This plate closes the top of a multicopter's centre frame and carries its avionics. Sizes are in mm from the aircraft's axis; the arms point to 0, 90, 180 and 270 degrees.

- Arm blocks: M4 at 211 and 259 out, 18 either side. Each pushes inward with 1,200 N.
- Spacers below: M4 at 115, on each arm's line.
- Cover, screwed from above: M4 at 250, 29 either side of each arm.
- Packs, 64 × 91, lift through at 45 and 225 degrees, centred at 130.
- At 315 degrees, a board: M3 at 91 and 165 out, 0 and 60 either side.
- At 135 degrees, radios: M3 at 102 and 168, 27 either side; a mast: M4 at 78.
- At 90 and 180 degrees, modules: M3 at 134 and 186.
- Flight controller: M3 at (±30, ±30).
- Driver access at (±46, ±46).
- Leads pass at the centre, and at 68 on each arm's line.

The arms' push should run straight to the middle, and two quadrants must stay open for the packs. I cut a rim, a hub and four 58 mm beams from 2 mm 6061 sheet by laser, with every hole in the same cut.

At the inner arm screws a beam keeps 58 − 9 = 49 mm of width, so 1,200 N gives 12 MPa. Buckling matters more. Between spacer and arm screw 96 mm is free, and with pinned ends that strip holds about 2,900 N. The hub is the weaker place: 230 mm is free between opposite spacers, and a 58 mm strip of that length with pinned ends would hold only 500 N. The beams run on over the spacers and are held at the arm blocks, which raises this to about 1,300 N, and the hub's greater width more than makes up for its hole and slots. That is little above 1,200 N, so the first frame must show no bow in the hub at full thrust, tethered, before it flies.

The other two quadrants carry decks for the board and the radios. Each beam ends in a 72 mm wide lobe, which reaches past the rim to the cover's screws. Holes for pressed-in nuts let the cover and most units be screwed down from above. The cover's nuts sit 36 − 29 = 7 mm from the lobe's edge. An M4 nut needs about that, or the edge bulges and the nut holds less; a 70 mm lobe would leave only 6 mm. The belt panels clamped under the cover enclose the lobes, with room for 35.5 mm either side of each arm. I ask their designer for 36.5 mm, with the walls set 1 mm further out, so that each lobe has 0.5 mm of play. Four 7 mm holes let a driver through, and rounded slots and a 50 mm centre hole pass the leads.

The part in build123d (millimetres):

```python
"""Upper plate."""

import math
from functools import cache
from build123d import *

QUARTERS = (0, 90, 180, 270)  # right, far, left, near
TAIL, NOSE = 315, 135
CLEARANCE = {3: 3.4, 4: 4.5, 5: 5.5}
CLINCH_HOLES = {3: 4.2, 4: 5.4}
BLOCK_SCREW_Y = 18
ROOT_X = 205
ROOT_L = 60
ROOT_RING = 12
ROOT_SCREW_X = (ROOT_RING / 2, ROOT_L - ROOT_RING / 2)
PLATE_T = 2
UPPER_R = 240
HUB_R = 92
RIM_R = 224
BEAM_W = 58
SPACER_X = 115
DOME_SCREW = (250, 29)
POWER_SCREW = 46
PAYLOAD_SCREW = (37, 60)
PAYLOAD_R = 128
PAYLOAD_HOLES = [(a * PAYLOAD_SCREW[0], b * PAYLOAD_SCREW[1]) for a in (-1, 1) for b in (-1, 0, 1)]
DAMPER_XY = 30
MAST_R = 78
DRIVER_HOLE = 7
RADIO_R, RADIO_Y, RADIO_SCREW_X, SIGNAL_SLOT_X = 135, 27, 33, 68
MODULE_X, MODULE_SCREW_X, MODULE_ANGLES = 160, 26, (NOSE - 45, NOSE + 45)
SIDES = (-1, 1)


def polar(r, angle):
    return r * math.cos(math.radians(angle)), r * math.sin(math.radians(angle))


def turned(point, angle):
    v = Vector(point).rotate(Axis.Z, angle)
    return v.X, v.Y


def fourfold(points):
    return [turned(p, a) for a in QUARTERS for p in points]


def rounds(points, d, mode=Mode.SUBTRACT):
    with Locations(*points):
        Circle(d / 2, mode=mode)


ROOT_SCREWS = fourfold([(ROOT_X + x, s * BLOCK_SCREW_Y) for x in ROOT_SCREW_X for s in SIDES])
SPACERS = fourfold([(SPACER_X, 0)])
DOME_SCREWS = fourfold([(DOME_SCREW[0], s * DOME_SCREW[1]) for s in SIDES])
POWER_SCREWS = fourfold([(POWER_SCREW, POWER_SCREW)])
PAYLOAD_SCREWS = [turned((PAYLOAD_R + x, y), TAIL) for x, y in PAYLOAD_HOLES]
RADIO_SCREWS = [turned((RADIO_R + a * RADIO_SCREW_X, b * RADIO_Y), NOSE) for b in SIDES for a in SIDES]
MODULE_SCREWS = [polar(MODULE_X + s * MODULE_SCREW_X, a) for a in MODULE_ANGLES for s in SIDES]
DAMPERS = fourfold([(DAMPER_XY, DAMPER_XY)])
CLINCH_HOLE, STANDOFF_D = CLINCH_HOLES[4], 4.2


def spoked_plate(r, lobe_w, decks, lands=()):
    """A rim and a hub joined by four beams in line with the arms; decks are (angle, outer radius, width), lands, of which this plate has none, are the centres of 46 mm discs left solid."""
    with BuildSketch() as windows:
        Circle(RIM_R)
        Circle(HUB_R, mode=Mode.SUBTRACT)
        with PolarLocations(0, 2, angular_range=180):
            Rectangle(2 * r, BEAM_W, mode=Mode.SUBTRACT)
        for angle, reach, width in decks:
            with Locations(Rot(0, 0, angle)):
                Rectangle(reach, width, align=(Align.MIN, Align.CENTER), mode=Mode.SUBTRACT)
        for spot in lands:
            rounds([spot], 46)
        fillet(windows.vertices(), 5)
    with BuildSketch() as plate:
        Circle(r)
        with PolarLocations(0, 2, angular_range=180):
            RectangleRounded(2 * (ROOT_X + ROOT_L), lobe_w, 4)
        add(windows.sketch, mode=Mode.SUBTRACT)
        rounds(ROOT_SCREWS + SPACERS, CLEARANCE[4])
    return plate.sketch


@cache
def make_upper_plate():
    decks = [(TAIL, PAYLOAD_R + PAYLOAD_SCREW[0] + 8, 2 * PAYLOAD_SCREW[1] + 16), (NOSE, RADIO_R + RADIO_SCREW_X + 8, 2 * RADIO_Y + 30)]
    with BuildPart() as plate:
        with BuildSketch():
            add(spoked_plate(UPPER_R, 2 * DOME_SCREW[1] + 14, decks))  # 7 mm from each of the cover's nuts to the lobe's edge
            with Locations(Rot(0, 0, TAIL) * Pos(PAYLOAD_R, 0)):
                RectangleRounded(56, 96, 10, mode=Mode.SUBTRACT)
            with PolarLocations(SIGNAL_SLOT_X, 4):
                RectangleRounded(16, 28, 6, mode=Mode.SUBTRACT)
            Circle(25, mode=Mode.SUBTRACT)
            rounds(DOME_SCREWS, CLINCH_HOLE)
            rounds(PAYLOAD_SCREWS, STANDOFF_D)
            rounds(DAMPERS + RADIO_SCREWS + MODULE_SCREWS, CLINCH_HOLES[3])
            rounds(POWER_SCREWS, DRIVER_HOLE)
            rounds([polar(MAST_R, NOSE)], CLEARANCE[4])
        extrude(amount=PLATE_T)
    return plate.part


result = make_upper_plate()
```
